A heavy robot's foot has to return to the same place on its steel pedestal, and this part locates it there; 1,200 are needed a year. Two of them sit 720 mm apart, each round an M24 foot bolt, in a 36 mm reamed hole 8 mm deep in the pedestal and a matching opening 16 mm deep in the foot above, which is round at one place and a slot along their common line at the other. If the bolted joint slips, a turning moment of 11.5 kN·m comes on the pair.

The moment gives 11.5 / 0.72 = 16 kN across each place. A solid dowel would need holes of its own, while a ring round the bolt uses the hole that is already there. I turn it from C45, 35.96 mm outside for a sliding fit in the 36 mm holes, with a 26 mm bore that clears the bolt by 1 mm all round. The 5 mm wall has a section of 485 mm², so the shear stress is 33 MPa.

The length is 23 mm: 8 mm stands in the pedestal and 15 mm in the foot, which leaves 1 mm free above, so the foot always lands on its face and not on the sleeve. Chamfers of 1 mm at both ends help the foot find it as the robot comes down on a hoist.

The model, in build123d:

```python
"""Guide sleeve."""

import math
from typing import NamedTuple
from build123d import *

class Facing(NamedTuple):
    """A face cut from top to level over an outline; band is how far the face reaches in from it."""
    side: str
    outline: list
    top: float
    level: float
    band: float


class Pocket(NamedTuple):
    """A recess with upright walls; band is how far its floor reaches in from them."""
    side: str
    outline: list
    top: float
    level: float
    band: float


class SideCut(NamedTuple):
    """What a side-and-face cutter takes from an upright wall between top and level; the outline is the cutter at the two ends of its way."""
    side: str
    outline: list
    top: float
    level: float


class Bore(NamedTuple):
    """A round seat, opened from a hole of diameter cored. A fit has a lead-in; stub is a journal left standing in it."""
    side: str
    at: tuple
    d: float
    top: float
    level: float
    cored: float = 0
    fit: bool = False
    stub: float = 0


class Holes(NamedTuple):
    """A pattern of holes; kind is drill, tap, ream or flat (a counterbore or spot face); sink is a countersink's diameter."""
    side: str
    at: list
    d: float
    top: float
    depth: float
    kind: str = "drill"
    pitch: float = 0
    sink: float = 0


class Turned(NamedTuple):
    """A piece that is round about Z: steps (diameter, z of its end) from z = start; reliefs (d, z, z) and threads (d, pitch, z, z)."""
    start: float
    outside: list
    inside: list = []
    chamfer: float = 1
    reliefs: list = []
    threads: list = []
    leads: tuple = (0, 0)  # length of a 20 degree lead-in for a lip seal, at the start and at the end


def polar(r, angle, about=(0, 0)):
    return about[0] + r * math.cos(math.radians(angle)), about[1] + r * math.sin(math.radians(angle))


def grown(outline, by):
    return [(u, v, r + by) for u, v, r in outline]


O = (0, 0)
DRAFT = 1.3
LEAD_IN = 0.8
SLIP = 0.04  # a spigot's clearance, on the diameter
PITCH = {3: 0.5, 4: 0.7, 5: 0.8, 6: 1, 8: 1.25, 10: 1.5, 12: 1.75, 16: 2, 20: 2.5, 24: 3}
GUIDE_SLEEVE = Turned(-8, [(36 - SLIP, 15)], [(26, 15)])


def way(side):
    return Vector(*((1 if side[0] == "+" else -1) * (side[1] == axis) for axis in "XYZ"))


def spot(side, at, level):
    return Vector({"X": (level, *at), "Y": (at[0], level, at[1]), "Z": (*at, level)}[side[-1]])


def seat(side, at, level):
    """The place on a face, with z pointing out of it."""
    return Plane(spot(side, at, level), x_dir=(0, 0, -1) if side[1] == "X" else (1, 0, 0), z_dir=way(side)).location


def wrap(outline):
    """For each circle of an outline, the outward directions at which the line meets and leaves it."""
    leaves = [math.degrees(math.atan2(b[1] - a[1], b[0] - a[0]) - math.acos(round((a[2] - b[2]) / math.dist(a[:2], b[:2]), 12))) for a, b in zip(outline, outline[1:] + outline[:1])]
    return [(a, a + (b - a) % 360 if c[2] >= 0 else a - (a - b) % 360) for c, a, b in zip(outline, leaves[-1:] + leaves, leaves)]


def profile(axis, outline, level):
    """The sketch of an outline, square to an axis."""
    with BuildSketch({"X": Plane.YZ.offset(level), "Y": Plane.XZ.offset(-level), "Z": Plane.XY.offset(level)}[axis]) as sketch:
        if len(outline) == 1:
            with Locations(outline[0][:2]):
                Circle(outline[0][2])
        else:
            arcs = [[polar(r, t, (u, v)) for t in (a, (a + b) / 2, b)] for (u, v, r), (a, b) in zip(outline, wrap(outline))]
            with BuildLine():
                for arc, following in zip(arcs, arcs[1:] + arcs[:1]):
                    ThreePointArc(*arc)
                    if math.dist(arc[2], following[0]) > 1e-6:
                        Line(arc[2], following[0])
            make_face()
    return sketch.sketch


def slab(axis, outline, start, end, edge=0.0, draft=DRAFT):
    """An outline drawn from one level to another with draft, its far edge rounded."""
    along = way(("+" if end > start else "-") + axis)
    face = profile(axis, outline, start).face()
    with BuildPart() as part:
        extrude(face if face.normal_at().dot(along) > 0 else -face, abs(end - start), taper=draft)
        if edge:
            fillet(part.faces().sort_by(Axis((0, 0, 0), along))[-1].edges(), edge)
    return part.part


def prism(axis, outline, start, end):
    return slab(axis, outline, start, end, draft=0)


def spun(axis, points, at=O):
    """A half section (r, level) or (r, level, corner radius) revolved about an axis."""
    with BuildPart() as part:
        with BuildSketch(Plane.XZ) as section:
            with BuildLine():
                Polyline([p[:2] for p in points], close=True)
            make_face()
            for r, level, corner in (p for p in points if len(p) > 2):
                fillet(section.vertices().sort_by_distance((r, level, 0))[0], corner)
        revolve(axis=Axis.Z)
    return seat("+" + axis, at, 0) * part.part


def drill_size(holes):
    return round(holes.d - (holes.pitch or PITCH[holes.d]) + 0.001, 1) if holes.kind == "tap" else holes.d


def drill_depth(holes):
    return holes.depth + 2 * (holes.pitch or PITCH[holes.d]) if holes.kind == "tap" else holes.depth


def hole(holes):
    """One hole of a pattern, from z = 0 down."""
    r, core, deep = holes.d / 2, drill_size(holes) / 2, drill_depth(holes)
    if holes.kind == "flat" or holes.kind == "ream" and holes.d > 25:
        return spun("Z", [(0, 0), (r, 0), (r, -deep), (0, -deep)])
    step = [(r, -holes.depth), (core, -holes.depth)] if core < r else []
    mouth = [(holes.sink / 2 + 1, 1), (r, r - holes.sink / 2)] if holes.sink else [(r, 1)]
    return spun("Z", [(0, 1), *mouth, *step, (core, -deep), (0, -deep - 0.6 * core)])


def swept(cut):
    """The room that a face, pocket, bore or hole pattern takes."""
    if isinstance(cut, Holes):
        tool = hole(cut)
        return [seat(cut.side, at, cut.top) * tool for at in cut.at]
    if isinstance(cut, Bore):
        r, deep, lead, stub = cut.d / 2, abs(cut.top - cut.level), LEAD_IN * cut.fit, cut.stub / 2
        wall = [(r + lead + 0.5, 0.5), (r, -lead)] if lead and not stub else [(r, 0.5)]
        middle = [(stub, -deep), (stub, -lead), (stub - lead - 0.5, 0.5)] if stub else [(0, -deep), (0, 0.5)]
        return [seat(cut.side, cut.at, cut.top) * spun("Z", [*wall, (r, -deep), *middle])]
    if isinstance(cut, SideCut):
        return [prism(cut.side[1], cut.outline, cut.level, cut.top)]
    outline = grown(cut.outline, 8) if isinstance(cut, Facing) else cut.outline
    return [prism(cut.side[1], outline, cut.level, cut.top + math.copysign(0.5, cut.top - cut.level))]


def machine(cuts, place=Location()):
    """Takes faces, pockets, bores and holes off the piece that is being built."""
    for kinds in ((Facing, Pocket, SideCut), (Bore,), (Holes,)):
        if tools := [place * tool for cut in cuts.values() if isinstance(cut, kinds) for tool in swept(cut)]:
            add(tools, mode=Mode.SUBTRACT)


def contour(start, steps, chamfer, inside=False):
    """The points (r, z) along a row of steps, with their outer corners chamfered."""
    sign, points = -1 if inside else 1, []
    for k, (d, end) in enumerate(steps):
        r, z = d / 2, steps[k - 1][1] if k else start
        before, after = (not 0 <= n < len(steps) or sign * (d - steps[n][0]) > 2 * chamfer + 1 for n in (k - 1, k + 1))
        points += [(r - sign * chamfer, z), (r, z + chamfer)] if before else [(r, z)]
        points += [(r, end - chamfer), (r - sign * chamfer, end)] if after else [(r, end)]
    return points


def outer_contour(sizes):
    points, (first, last), slope = contour(sizes.start, sizes.outside, sizes.chamfer), sizes.leads, math.tan(math.radians(20))
    if first:
        points[:2] = [(points[1][0] - first * slope, points[0][1]), (points[1][0], points[0][1] + first)]
    if last:
        points[-2:] = [(points[-2][0], points[-1][1] - last), (points[-2][0] - last * slope, points[-1][1])]
    return points


def toothed(teeth):
    """The room round a spur gear with involute flanks, 20 degrees, a tooth on +x."""
    m, count = teeth.module, teeth.count
    pitch, root, top = m * count / 2, m * (count / 2 - 1.25), m * (count / 2 + 1.1)
    base = pitch * math.cos(math.radians(20))
    involute = lambda r: math.tan(a := math.acos(min(base / r, 1))) - a
    half = lambda r: math.degrees((math.pi / 2 - teeth.thin) * m / (2 * pitch) + involute(pitch) - involute(r))
    low = max(base, root)
    with BuildSketch(Plane.XY.offset(teeth.start)) as gaps:
        Circle(top + m)
        with BuildLine():
            for a in (360 * k / count for k in range(count)):
                for s in (-1, 1):
                    ThreePointArc(*(polar(r, a + s * half(r)) for r in (low, 0.55 * low + 0.45 * top, top)))
                Line(polar(top, a - half(top)), polar(top, a + half(top)))
                ends = (a + half(low), a + 360 / count - half(low))
                Polyline([polar(low, ends[0]), *(polar(root, e) for e in ends if low > root), polar(low, ends[1])])
        make_face(mode=Mode.SUBTRACT)
    return gaps.sketch


sizes = GUIDE_SLEEVE
cuts = {}
teeth = None

end = sizes.outside[-1][1]
bore = contour(sizes.start, sizes.inside, sizes.chamfer, True) or [(0, sizes.start), (0, end)]
with BuildPart() as piece:
    with BuildSketch(Plane.XZ):
        Polygon(*outer_contour(sizes), *bore[::-1], align=None)
        for d, z0, z1 in sizes.reliefs:
            Polygon((d / 2, z0), (d / 2 + 4, z0), (d / 2 + 4, z1), (d / 2, z1), align=None, mode=Mode.SUBTRACT)
    revolve(axis=Axis.Z)
    if teeth:
        extrude(toothed(teeth), teeth.end - teeth.start, dir=(0, 0, 1), mode=Mode.SUBTRACT)
    machine(cuts)

result = piece.part
```
